This part is the sole of a right prosthetic foot: it meets the ground, takes 1,800 N at heel or toes, and must stay on the ends of the foot's leaf springs through mud and rain, yet come off for replacement; 500 are needed a year. Measured from the shin's axis on the floor (x to the toe, y to the inner side, z up), two capped toe ends, each 14.6 wide and 5 mm thick, lie at y = ±11.8 with their lower tips at x = 132, z = 8.7 and slope down 5° forward, while one capped heel end, 38.1 wide and 6 mm thick with R8 corners, ends at x = -59 with the leaf's top at z = 13.6; toward the rear its top slopes down 9.3° and its underside 3.3°. Two screw sleeves at x = 50, y = ±9.5 hang down to z = 12.2 and swing 5.7 mm lower at heel strike, the toe ends move separately, a 6 mm sandal post must pass between the toes, and the foot may be 260 × 75 mm.

The part has to flex with the leaves, wear on the ground and stretch over their ends, so it is moulded in TPU. Pockets with roofs take the two toe ends and the heel end. They are 2 mm closer together than the leaf tips, so the stretched sole holds itself on without screws and can be unhooked. The pockets have 0.2 mm of play at each side.

The mould opens square to the toe pockets, 5° off vertical; slides form the pockets, which run out toward the middle of the foot. A slit, 5 mm wide between the toes and 1.8 mm farther back, lets each side rise alone. The sandal gap is 8.5 mm at its narrow end and widens forward.

The arch is about 4 mm thick at its sides. A hollow 1.5 mm deep down the middle leaves about 2.5 mm there and keeps the sole clear of the swinging sleeves. Three ribs stiffen the hollow's heel end.

The model, in build123d:

```python
"""Base spring right."""

import functools
import math
from build123d import *

BAR_T, LEAF_T, LEAF_W, LEAF_GAP = 9.525, 8.5, 38.1, 0.5
LEAF_BACK = -27.5
LEAF_TOP = 156.5
UPRIGHT = 55.5
SWAN_NECK = 7
SLOPE = 15
NECK_R, ANKLE_R = 49, 32
FOREFOOT_RUN, TOE_BEND, TOE_BEND_R, TONGUE_RUN = 119, 10, 43, 17
TONGUE_T = 3.9
COUPLING_RUN, COUPLING_T, COUPLING_SWELL, COUPLING_TAPER = 73, 6.7, 2, 2.8
HEEL_FRONT_RUN, HEEL_BEND, HEEL_BEND_R, HEEL_REAR_RUN, HEEL_CORNER = 22, 21.5, 110, 60, 8
HEEL_FRONT_T, HEEL_FLAT, HEEL_BELLY, HEEL_TAPER = 5, 14, 29, 6
SLIT_W, SLIT_ROOT, FORK_W, FORK_ROOT = 1.8, 68, 9, 103
CAP_T = 1.1
HEEL_CAP_T = 1.5
POCKET_PLAY = 0.2
BASE_PRELOAD = 2
BALL_X, HEEL_X = 93, -50
SOLE = [(170, 12, 17), (BALL_X, 0, 0), (11, 7, 0), (HEEL_X, 0, 0), (-72, 5, -24)]  # x, z, slope
INSTEP = [(170, 17.5, 12), (88, 4.5, 0), (10, 11, 0), (HEEL_X, 6.5, 0), (-72, 11.5, -16)]
HOLLOW_RUN, HOLLOW_W, HOLLOW_CORNER, HOLLOW_DEPTH = (-48, 89), 39, 12, 1.5
HEEL_RIBS, HEEL_RIB_PITCH, HEEL_RIB_L, HEEL_RIB_W = 3, 10, 20, 2.5
FOOTPRINT = [(162.5, 33), (140, 36.5), (117, 34.5), (95, 30), (70, 25), (40, 22.5), (-10, 23), (-42, 25), (-60, 23.5), (-67, 14), (-68.5, 0),
             (-67, -14), (-60, -23.5), (-42, -25), (-10, -23), (45, -22.5), (70, -24), (95, -27), (113, -28.5), (131, -27), (145, -22.5), (155, -15), (163.5, -4)]
SANDAL_GAP = [(172, 8), (141.5, 14.5), (141.5, 23), (172, 26)]
TOE_SLIT_W, BASE_EDGE = 5, 1.8
INNER_BLOCK = (90, 141, 0.5, 29, 9, 5.5, 4), (100.5, 137.5, 1.5, 24.5, 6.5, 12.5, -1), (110.5, 134.5, 3, 22, 4, 21, -8)
OUTER_BLOCK = (90, 144, -25.5, -0.5, 10, 5.5, 4), (100.5, 138, -23, -1.5, 7, 12.5, -1), (110.5, 134, -21.5, -3, 4, 21, -8)
HEEL_BLOCK = (-66, -24, -23, 23, 10, 6, 1), (-62.5, -43, -21.5, 21.5, 9, 21, 7)
BLOCK_EDGE, TOE_MOUTH, HEEL_MOUTH = 2, 110, -54.5


def outline(points, plane=Plane.XZ):
    """A closed sketch; a point's third number is the radius of the arc that leads to it, positive clockwise."""
    with BuildSketch(plane) as sketch:
        with BuildLine():
            for a, b in zip(points, points[1:] + points[:1]):
                if len(b) > 2:
                    RadiusArc(a[:2], b[:2], b[2])
                else:
                    Line(a[:2], b[:2])
        make_face()
    return sketch.sketch


def tan(degrees):
    return math.tan(math.radians(degrees))


def polar(length, degrees):
    return length * math.cos(math.radians(degrees)), length * math.sin(math.radians(degrees))


def strip_path(start, heading, moves):
    """A line along a leaf, in the side plane: a move is a straight length, or (angle, radius)."""
    with BuildLine() as path:
        here, way = Vector(start), Vector(polar(1, heading))
        for move in moves:
            if isinstance(move, tuple):
                turn = math.copysign(1, move[0])
                centre = here + way.rotate(Axis.Z, 90 * turn) * move[1]
                end = centre + (here - centre).rotate(Axis.Z, move[0])
                RadiusArc(here, end, -turn * move[1])
                way = way.rotate(Axis.Z, move[0])
            else:
                end = here + way * move
                Line(here, end)
            here = end
    return Plane.XZ * path.wire()


def beside(strip, left):
    """The start, heading and moves of a strip that runs this far to the left of another."""
    start, heading, moves = strip
    return (tuple(Vector(start) + Vector(polar(left, heading + 90)))[:2], heading,
            [(move[0], move[1] - math.copysign(1, move[0]) * left) if isinstance(move, tuple) else move for move in moves])


def ankle_strip(ahead, *run, swell=0.0, taper=0.0, gap=0.0):
    """A strip that comes down the upright this far ahead of the forefoot spring's back, falls back by the gap in the neck, and runs round the ankle."""
    moves = [UPRIGHT - gap / tan(SLOPE), (-SLOPE, NECK_R), SWAN_NECK + swell + gap / polar(1, SLOPE)[1], (90 + taper, ANKLE_R), *run]
    return beside(((LEAF_BACK + gap, LEAF_TOP), -90, moves), ahead - gap)


def end_plane(strip):
    """The end of a strip: x along it, z square to its upper side."""
    path = strip_path(*strip)
    way = path % 1
    return Plane(path @ 1, x_dir=way, z_dir=Vector(-way.Z, 0, way.X) * math.copysign(1, way.X))


FOREFOOT_BACK = ankle_strip(0, FOREFOOT_RUN, (TOE_BEND, TOE_BEND_R), TONGUE_RUN)
FOREFOOT = beside(FOREFOOT_BACK, LEAF_T / 2)
COUPLING_BACK = ankle_strip(-LEAF_GAP - COUPLING_T, COUPLING_RUN, swell=COUPLING_SWELL, taper=COUPLING_TAPER)
HEEL_JOINT = end_plane(COUPLING_BACK)  # where the heel spring lies against it
HEEL_TOP = (HEEL_JOINT.origin.X, HEEL_JOINT.origin.Z), 180 - SLOPE + COUPLING_TAPER, [HEEL_FRONT_RUN, (HEEL_BEND, HEEL_BEND_R), HEEL_REAR_RUN]
HEEL_UNDER = beside((*HEEL_TOP[:2], [HEEL_FLAT, (HEEL_BEND, HEEL_BEND_R), HEEL_BELLY, (-HEEL_TAPER, HEEL_BEND_R), HEEL_REAR_RUN - HEEL_BELLY]), HEEL_FRONT_T)
TOE_END, HEEL_END = end_plane(FOREFOOT), end_plane(HEEL_TOP)
TONGUE_W = (LEAF_W - FORK_W) / 2
TONGUE_Y = (LEAF_W + FORK_W) / 4


def leaf_waste(side, way, depth=BAR_T):
    """What is milled off a leaf, to the left (1) or right (-1) of its finished side."""
    (x, z), heading, (first, *moves, last) = beside(side, way * depth / 2)
    back_x, back_z = polar(2, heading)
    path = strip_path((x - back_x, z - back_z), heading, [first + 2, *moves, last + 2])
    with BuildPart() as waste:
        with BuildSketch(Plane(path @ 0, x_dir=(0, 1, 0), z_dir=path % 0)):
            Rectangle(LEAF_W + 2, depth)
        sweep(path=path)
    return waste.part


def heel_end_outline(length, grow=0.0):
    """The heel spring's rounded end, seen from above."""
    half, corner = LEAF_W / 2 + grow, HEEL_CORNER + grow
    return [(-length, -half), (-HEEL_CORNER, -half), (grow, corner - half, -corner), (grow, half - corner), (-HEEL_CORNER, half, -corner), (-length, half)]


BASE_PULL = TOE_END.z_dir  # the mould opens square to the toe pockets


def base_side(upper, lower):
    """The side view between two curves of (x, z, slope)."""
    with BuildSketch(Plane.XZ) as side:
        with BuildLine():
            for curve in upper, lower:
                points = [Vector(x, z) for x, z, _ in curve]
                Spline(points, tangents=[Vector(polar(-1, slope)) for *_, slope in curve])
            for end in 0, -1:
                Line(upper[end][:2], lower[end][:2])
        make_face()
    return side.sketch


def toe_pockets():
    """Room for the two capped tongues, running out toward the heel."""
    with BuildPart() as pockets:
        with Locations(*[TOE_END.location * Pos(CAP_T - BASE_PRELOAD, side * TONGUE_Y, -LEAF_T / 2) for side in (1, -1)]):
            Box(50, TONGUE_W + 2 * POCKET_PLAY, TONGUE_T + CAP_T, align=(Align.MAX, Align.CENTER, Align.MIN))
    return pockets.part


def heel_pocket():
    """Room for the capped heel spring, running out toward the toe."""
    with BuildPart() as pocket:
        floor = Plane(HEEL_END.location * Pos(-POCKET_PLAY, 0, -LEAF_T))
        extrude(outline(heel_end_outline(40, POCKET_PLAY), floor), amount=LEAF_T + HEEL_CAP_T, dir=HEEL_END.z_dir)
        add(leaf_waste(HEEL_UNDER, 1), mode=Mode.SUBTRACT)
    return pocket.part


def pocket_block(foot, *higher):
    with BuildPart() as block:
        for x0, x1, y0, y1, corner, z, slope in foot, *higher:
            with BuildSketch(Plane(Pos((x0 + x1) / 2, (y0 + y1) / 2, z) * Rot(0, -slope, 0))):
                RectangleRounded(x1 - x0, y1 - y0, corner)
        loft()
        fillet(block.faces().sort_by(Axis.Z)[-1].edges(), BLOCK_EDGE)
        with BuildSketch():  # the leaves run in between the side rails
            with Locations(((TOE_MOUTH + HEEL_MOUTH) / 2, 0)):
                RectangleRounded(TOE_MOUTH - HEEL_MOUTH, LEAF_W + 4 * POCKET_PLAY, 1 if foot[0] > 0 else HEEL_CORNER)
        extrude(amount=30, dir=BASE_PULL, mode=Mode.SUBTRACT)
    return block.part


def footprint():
    with BuildSketch() as plan:
        with BuildLine():
            Spline(FOOTPRINT)
            Line(FOOTPRINT[-1], FOOTPRINT[0])
        make_face()
        Polygon(SANDAL_GAP, align=None, mode=Mode.SUBTRACT)
        fillet(plan.vertices(), 3)
    return plan.sketch


def base_hollow():
    rear, front = HOLLOW_RUN
    with BuildPart() as hollow:
        with BuildSketch():
            with Locations(((rear + front) / 2, 0)):
                RectangleRounded(front - rear, HOLLOW_W, HOLLOW_CORNER)
            with Locations((rear, 0)), GridLocations(0, HEEL_RIB_PITCH, 1, HEEL_RIBS):
                SlotOverall(2 * HEEL_RIB_L, HEEL_RIB_W, mode=Mode.SUBTRACT)
        extrude(amount=25, dir=BASE_PULL)
        layer = [[(x, z + side * HOLLOW_DEPTH, slope) for x, z, slope in INSTEP] for side in (1, -1)]
        extrude(base_side(*layer), amount=50, both=True, mode=Mode.INTERSECT)
    return hollow.part


@functools.cache
def make_base_spring_right():  # hard polyurethane; it is sprung over the leaves' ends and held by their preload
    with BuildPart() as base:
        extrude(footprint(), amount=25, dir=BASE_PULL, both=True)
        extrude(base_side(INSTEP, SOLE), amount=50, both=True, mode=Mode.INTERSECT)
        fillet([edge for face in base.faces().sort_by(SortBy.AREA)[-2:] for edge in face.edges()], BASE_EDGE)
        for block in INNER_BLOCK, OUTER_BLOCK, HEEL_BLOCK:
            add(pocket_block(*block))
        add([toe_pockets(), heel_pocket(), base_hollow()], mode=Mode.SUBTRACT)
        with BuildSketch():
            SlotCenterPoint((FORK_ROOT, 0), (SLIT_ROOT + SLIT_W / 2, 0), SLIT_W)
            SlotCenterPoint((150, 0), (FORK_ROOT + TOE_SLIT_W / 2, 0), TOE_SLIT_W)
        extrude(amount=30, dir=BASE_PULL, both=True, mode=Mode.SUBTRACT)
    return base.part


result = make_base_spring_right()
```
